Design the closure for a rigid plastic jar that carries a gas sensor in foam.

The jar, measured down from its rim:
- mouth bore 25.6 mm, outside 28.0 mm at the rim;
- an outer bead 29.2 mm across at 1.5 mm, whose lower flank slopes in at 25° to the axis;
- below the bead, a plain wall just under 28 mm across.

Requirements:
- Push on by hand, stop on the rim and stay on in transport.
- Come off by thumb with 40 N or less, again and again.
- Keep damp and dust out for six months.
- Press down a loose foam pad, 23 mm across, that stands about 2 mm above the open rim, until it is level with the rim.
- Stay within 35 mm across and 7 mm above the rim.

The cap has to stretch over the jar's bead, so it is moulded in soft LDPE. Its own bead is 28.8 mm across and catches 0.2 mm a side, a stretch of 1.4% on the way over. A 7° ramp leads it on, and the flank behind it matches the jar's 25°, so that it can be peeled off again.

The inner bead is an undercut in the mould. It stands only 0.3 mm proud of the groove above it, which is 2% of stretch, so the cap strips off a solid core.

The outside leaves a one-piece cavity freely, because it only narrows from the open edge to the top. The wall runs straight down to the thumb band, where it is 31.0 mm across. A small groove there, 30.6 mm across, would set the band off, but it would be an undercut of 0.2 mm a side, and the wall cannot give inward while the core is behind it.

Sealing is left to a separate lip, 1 mm thick and 2.5 mm long, that is 0.05 mm a side tight in the mouth and tapered at its end to find its way in. The pad fits inside the lip's 23.7 mm bore and meets the flat ceiling.

A band 31.6 mm across and 4.5 mm high thickens the open edge. It stands nearly 2 mm out from the jar's wall, enough for a thumb.

CAD program (build123d, mm):

```python
"""Jar cap. Snap cap: a thumb peels its bead over the jar's; its lip is tight in the jar's mouth, and its ceiling presses the pad.
The cap is drawn upward from its open edge at z = 0; the jar's rim meets the ceiling at z = 8.8.
JAR_H, BEAD_Z and CAP_Z are heights above the jar's foot."""

from math import radians, tan
from build123d import *

JAR_D = 28
JAR_H = 47.5
JAR_WALL = 1.2
BEAD, BEAD_Z, CATCH_ANGLE = 0.6, JAR_H - 1.5, 25  # snap bead
CAP_D, CAP_H, CAP_WALL, CAP_CORNER = 31, 10, 1.2, 1
BAND_D, BAND_H = 31.6, 4.5
CATCH, LEAD_IN, CAP_PLAY, LIP_H, LIP_T, LIP_TIGHT, LIP_LEAD = 0.2, 7, 0.1, 2.5, 1, 0.05, 0.2  # snap and sealing lip
CAP_SLOPE, CATCH_SLOPE = tan(radians(1)), tan(radians(CATCH_ANGLE))
CAP_Z = JAR_H + CAP_WALL - CAP_H

groove, band, top = JAR_D / 2 + BEAD + CAP_PLAY, BAND_D / 2, CAP_H - CAP_WALL
root, rise, mouth = BEAD_Z - CAP_Z + CAP_PLAY / CATCH_SLOPE, CATCH + CAP_PLAY, JAR_D / 2 - JAR_WALL + LIP_TIGHT
crest = root - rise / CATCH_SLOPE
with BuildPart() as cap:
    with BuildSketch(Plane.XZ) as wall:
        Polygon((0, top), (mouth - LIP_T, top), (mouth - LIP_T, top - LIP_H), (mouth - LIP_LEAD, top - LIP_H), (mouth, top - LIP_H / 2), (mouth, top),
                (groove - (top - root) * CAP_SLOPE, top), (groove, root), (groove - rise, crest), (groove - rise, crest - rise),
                (groove, crest - rise - rise / tan(radians(LEAD_IN))), (groove + BAND_H * CAP_SLOPE, 0), (band, 0), (band - BAND_H * CAP_SLOPE, BAND_H),
                (CAP_D / 2, BAND_H), (CAP_D / 2 - (CAP_H - BAND_H) * CAP_SLOPE, CAP_H), (0, CAP_H), align=None)
        fillet(wall.vertices().group_by(Axis.Y)[-1].sort_by(Axis.X)[-1], CAP_CORNER)
        fillet(wall.vertices().sort_by_distance((mouth - LIP_T, top))[0], LIP_T / 2)
    revolve(axis=Axis.Z)

result = cap.part
```
